Inside a pressure vessel a fuel magazine hangs from a long upright shaft and is turned from above. The shaft's middle section spans 10,300 mm, from a foot piece to a head piece. Both have 220 mm shoulders and spigots of 179.6 mm. Stock is delivered in lengths of up to 6 m, so the section needs two lengths, and two are wanted a year. Magazine plates with 110 mm inner radius are welded round the lower part, the highest about 7.25 m below the head piece. The shaft carries 97 kN of weight when the magazine is full, 3 kN m of drive torque and 14 kN m of bending from an unbalanced load. The magazine's tubes stand 850 mm from the axis and must line up with a fixed passage beneath them. The foot piece turns in a guide bush just under the magazine's floor, and the head piece hangs in a bearing 10.7 m above that bush. Hot carbon dioxide surrounds it.

Alignment matters more than strength here. I choose 220 mm tube with a 25 mm wall, of which the bored ends keep 20 mm. Under 3 kN m, the 7.25 m above the magazine twist by about 0.11°, which moves a tube at 850 mm radius by 1.6 mm. The unbalanced load also bows the shaft between bearing and bush: even with no stiffness counted from the magazine, by about 7 mm at the highest plate, but by under 1 mm at the floor, where the tubes meet the passage. The stresses are low, even counted on the 20 mm wall of the ends: 8 MPa from weight and about 24 MPa from bending.

Stainless 304 suits the gas without paint that could flake into it, and welds directly to the magazine's plates. Bored to 180 mm at the ends, the tube takes the end pieces' spigots with 0.4 mm of play, so they centre themselves for welding.

Two equal lengths of 5,150 mm make the span, each within a delivered bar, so one saw setting serves both. They are butt-welded end to end. With square ends, a weld from outside would fuse only the first few millimetres of the 20 mm wall, so every end is bevelled at 35° to a 2 mm root face. Every end is also bored to 180 mm, 35 mm deep, because a bore as delivered can be millimetres out: a spigot might not fit, and where the two lengths meet, the 2 mm root faces could miss each other. The tube is ordered with its bore undersize for this, at 170 mm: where the 25 mm wall comes an eighth too thin, it still has 21.9 mm, enough to bore down to 20 mm. Over the whole span the extra 5 mm of wall weighs about 220 kg; that adds 2 kN to the 97 kN, and the 8 MPa still holds. Nothing else is machined, because the running surfaces are on the end pieces.

The part in FreeCAD (millimetres):

```python
"""Spindle tube."""

import FreeCAD as App
import Part
from FreeCAD import Vector

SPINDLE_D = 220
SPINDLE_BORE = 180  # of the bored ends, for the end pieces' spigots
STOCK_BORE = 170  # as delivered
BORED_L = 35
ROOT_FACE = 2
BEVEL_L = 12.6  # along the tube: 35 degrees over the other 18 of the end's wall
SPINDLE_L = 5150


def turned(profile):
    """Revolved about z from corners (r, z)."""
    points = [Vector(r, 0, z) for r, z in profile]
    face = Part.Face(Part.makePolygon(points + points[:1]))
    return face.revolve(Vector(0, 0, 0), Vector(0, 0, 1), 360)


def make_spindle_tube():
    bore = SPINDLE_BORE / 2
    end = [(STOCK_BORE / 2, BORED_L), (bore, BORED_L), (bore, 0), (bore + ROOT_FACE, 0), (SPINDLE_D / 2, BEVEL_L)]
    return turned(end + [(r, SPINDLE_L - z) for r, z in end[::-1]])  # both ends alike


result = make_spindle_tube()
Part.show(result)
```
